- Needed: 40 a year, two for each robot.
- The piece stands between the two level plates of a shoulder frame and stops them from racking. Load: about 100 N along x with the shoulder servo stalled.
- Datum: x from the robot's centre, z from the underside of the lower plate. The piece has y 127 to 133 for its thickness.
- Lower plate: top at z 6, with a notch at x 186 and a screw place at x 205. The notch is 18.2 mm long and 6.1 mm deep, and open at the plate's front edge, y 133.
- Upper plate: underside at z 53, the same notch, and screw places at x 166 and 205. Both plates are 6 mm thick and begin at x 156.
- The chest's front wall is 6 mm ahead. An M4 bolt comes through it at x 185, z 42, and its far end cannot be reached with a spanner.
- With the arm swung fully in, a spring passes at x 224.

Racking loads a web in its own plane, where a thin plate is stiff. 6 mm plywood, laser cut, is enough and fits the notches.

The web is 47 mm high, the gap between the plates. It runs from x 156 to 222. That end is set by the spring: it leaves about 2 mm, and a web that ended at x 240 would be struck.

One 18 mm tab at top and bottom takes the 100 N. In shear that is 100/(18 x 6) = 0.9 MPa. The screws only keep the tabs home, also toward the open front of the notches. Their 1.4 mm pilots are drilled 11 mm into the edges after cutting.

The bolt from the front wall ends in a tee nut, pressed into a 5.5 mm hole from the back before the frame is closed, so no spanner is needed there. A 6 mm spacer on the bolt fills the gap to the wall; without it the bolt would pull the web toward the open front of the notches, against the screws. Turned round, the flat piece is its own mirror image, so one design serves both shoulders.

The model, in CadQuery:

```python
"""Front shoulder web, drawn flat: y here is the brief's z, and the thickness runs along z."""

import cadquery as cq

T = 6  # set to the measured thickness of each batch
EDGE_PILOT = 1.4
EDGE_DEPTH = 11
TEE_HOLE = 5.5  # for an M4 tee nut
BEARING_FLANGE = (18, 1.1)
SHIM_T = 0.9
LINK_GAP = 31  # between the upper arm's plates
SHOULDER_GAP = LINK_GAP + 2 * (T + BEARING_FLANGE[1] + SHIM_T)
SHOULDER_TOP = 2 * T + SHOULDER_GAP
SHOULDER_IN = 156
FRONT_WEB_END = 222
# Seams: tabs, length, screws; places along the line where two plates meet
WEB_TOP_SEAM = ((186,), 18, (166, 205))
WEB_FOOT_SEAM = ((186,), 18, (205,))
FRONT_SCREW = (185, 42)


def tabs(seam, y):
    """Tabs on the line y, the middle of the plate that they enter."""
    places, length, _ = seam
    return cq.Workplane("XY").pushPoints([(p, y) for p in places]).rect(length, T).extrude(T)


def pilots(seam, way, y):
    """Pilot holes for the seam's screws, drilled along way (1 or -1 in y) into the edge y."""
    _, _, screws = seam
    return (
        cq.Workplane("XZ", origin=(0, y, T / 2))
        .pushPoints([(p, 0) for p in screws])
        .circle(EDGE_PILOT / 2)
        .extrude(-way * EDGE_DEPTH)
    )


web = (
    cq.Workplane("XY", origin=(SHOULDER_IN, T, 0))
    .rect(FRONT_WEB_END - SHOULDER_IN, SHOULDER_GAP, centered=False)
    .extrude(T)
    .union(tabs(WEB_FOOT_SEAM, T / 2))
    .union(tabs(WEB_TOP_SEAM, SHOULDER_TOP - T / 2))
    .cut(cq.Workplane("XY").moveTo(*FRONT_SCREW).circle(TEE_HOLE / 2).extrude(T))
    .cut(pilots(WEB_FOOT_SEAM, 1, T))
    .cut(pilots(WEB_TOP_SEAM, -1, T + SHOULDER_GAP))
)

result = web
```
